Pinched between thumb and finger, this part frees the handle of a server drive tray; left alone, it keeps the handle shut.

Positions in mm from the axis of its 2 mm pin, seen from above (right, and rearwards):

- It rocks in a pocket of the handle's grip, 10.6 high, whose wall lies 3.2 to the left. The pocket is open to the right and rear and ends 7.5 in front.
- It catches behind a fixed ledge: rear face 6.7 behind the pin, edge 1.1 to the right. The window beside the ledge is 10 high and reaches 5.2 to the right.
- A coil spring, 4.2 outside and 3.3 inside, pushes it to the right, 4.6 in front of the pin.
- Shutting the handle must latch it without a finger, even if the handle sags a little.
- Holding load: 55 N.
- Easy to spot; 300,000 a year.

It is a rocker moulded in green acetal, which slides well on the ledge and the pin: paddle in front, hook behind. Acetal is not a V-0 plastic, which matters if the server's fire rules cover small parts.

The hook overlaps the ledge by 1.5 mm and comes free after 12.5° of rocking. Its root is 1.6 × 7.2 mm: 55 × 1.85 / 3.07 = 33 MPa of bending plus 5 MPa of tension, against a yield of about 65 MPa.

The hook's rear face is a ramp that pushes the latch aside as the handle shuts. The hook is only 7.2 mm high in a 10 mm window, and its nose tapers further, so a sagging handle still finds the way in.

A tail rests on the pocket's wall and sets the closed position. A spigot centres the coil spring. The paddle has a lip along its front edge, and the body is 10 mm high, 0.6 mm less than the pocket.

CAD program (CadQuery, mm):

```python
"""Latch. A rocker: paddle in front of its pin, hook behind it, and a tail that rests on the pocket's wall.

x runs to the right, y rearwards and z up from half height; the pin's axis stands at LATCH_PIVOT, not at the origin.
"""

import cadquery as cq

WIDTH = 76.5
DRAFT = 0.5
EDGE_R = 0.3
PLAY = 0.2
PIN_PLAY = 0.15
PIN_D = 2
POCKET_X = 62
LATCH_H, PADDLE_X, PADDLE_Y, LIP_X, LIP_T = 10, (66.6, 68.4), -5.2, 70.1, 1.2
LATCH_PIVOT = (65.2, 1.5)
HUB_R = 2.1
BARB, HOOK_T, HOOK_TIP, HOOK_Y, TAIL_Y = 1.8, 1.6, 0.8, (8.55, 11.6), (4.2, 5.6)
HOOK_H, HOOK_LAND, HOOK_LEAD = 7.2, 0.3, 0.8  # lower than its window, so that it clears the sill when the lever sags
SPRING_Y = -3.1
SPRING_D = 4.2
SPRING_WIRE = 0.45
SPIGOT_L = 1.8


def outline(plane, *points):
    """Draws a polygon through points that run anticlockwise."""
    return cq.Workplane(plane).polyline(points).close()


left, right = PADDLE_X
middle = (left + right) / 2
hub_x, hub_front, hub_rear = LATCH_PIVOT[0] - HUB_R, LATCH_PIVOT[1] - HUB_R, LATCH_PIVOT[1] + HUB_R

# The upper half, from convex pieces that run into each other, so that the drafted inner corners stay sharp
arm = outline(
    "XY",
    (left, PADDLE_Y + LIP_T / 2), (right, PADDLE_Y + LIP_T / 2), (right, LATCH_PIVOT[1]),
    (left + HOOK_T, HOOK_Y[0]), (left + HOOK_TIP, HOOK_Y[1]), (left, HOOK_Y[1]),
).extrude(LATCH_H / 2, taper=DRAFT)
lip = outline(
    "XY",
    (left, PADDLE_Y), (LIP_X, PADDLE_Y), (LIP_X, PADDLE_Y + LIP_T),
    (left, PADDLE_Y + LIP_T + 0.3 * (LIP_X - left) / (LIP_X - right)),
).extrude(LATCH_H / 2, taper=DRAFT)
barb = outline(
    "XY",
    (left + HOOK_TIP / 2, HOOK_Y[0]), (left + HOOK_TIP / 2, HOOK_Y[1]), (left, HOOK_Y[1]),
    (left - BARB, HOOK_Y[0] + HOOK_LAND), (left - BARB, HOOK_Y[0]),
).extrude(LATCH_H / 2, taper=DRAFT)
hub = (
    cq.Workplane("XY")
    .moveTo(middle, hub_front)
    .lineTo(middle, hub_rear)
    .lineTo(hub_x, hub_rear)
    .lineTo(hub_x, LATCH_PIVOT[1])
    .tangentArcPoint((LATCH_PIVOT[0], hub_front), relative=False)
    .close()
    .extrude(LATCH_H / 2, taper=DRAFT)
)
# Both flanks of the tail run on into the hub, to twice their visible length
tail = outline(
    "XY",
    (POCKET_X, TAIL_Y[1]), (POCKET_X, TAIL_Y[0]),
    (2 * hub_x - POCKET_X, 2 * (hub_rear - 0.8) - TAIL_Y[0]),
    (2 * (hub_x + 1.2) - POCKET_X, 2 * hub_rear - TAIL_Y[1]),
).extrude(LATCH_H / 2, taper=DRAFT)

latch = arm.union(lip).union(barb).union(hub).union(tail)
latch = (
    latch.edges()
    .filter(lambda e: e.Center().y < 0 and e.Center().x > left + 0.5 and e.Center().z > 0.1)
    .fillet(EDGE_R)
)

hook_relief = outline(
    "YZ",
    (hub_rear, LATCH_H / 2), (hub_rear + 1, HOOK_H / 2), (HOOK_Y[0] + HOOK_LAND, HOOK_H / 2),
    (HOOK_Y[1], HOOK_H / 2 - HOOK_LEAD), (HOOK_Y[1], LATCH_H / 2),
).extrude(WIDTH)
latch = latch.cut(hook_relief).mirror("XY", union=True)

spigot = (
    cq.Workplane("ZY", origin=(left + PLAY, SPRING_Y, 0))
    .circle(SPRING_D / 2 - SPRING_WIRE - PLAY)
    .extrude(SPIGOT_L + PLAY, taper=10)
)
pin_hole = (
    cq.Workplane("XY")
    .moveTo(*LATCH_PIVOT)
    .circle((PIN_D + PIN_PLAY) / 2)
    .extrude(LATCH_H / 2, both=True)
)

result = latch.union(spigot).cut(pin_hole)
```
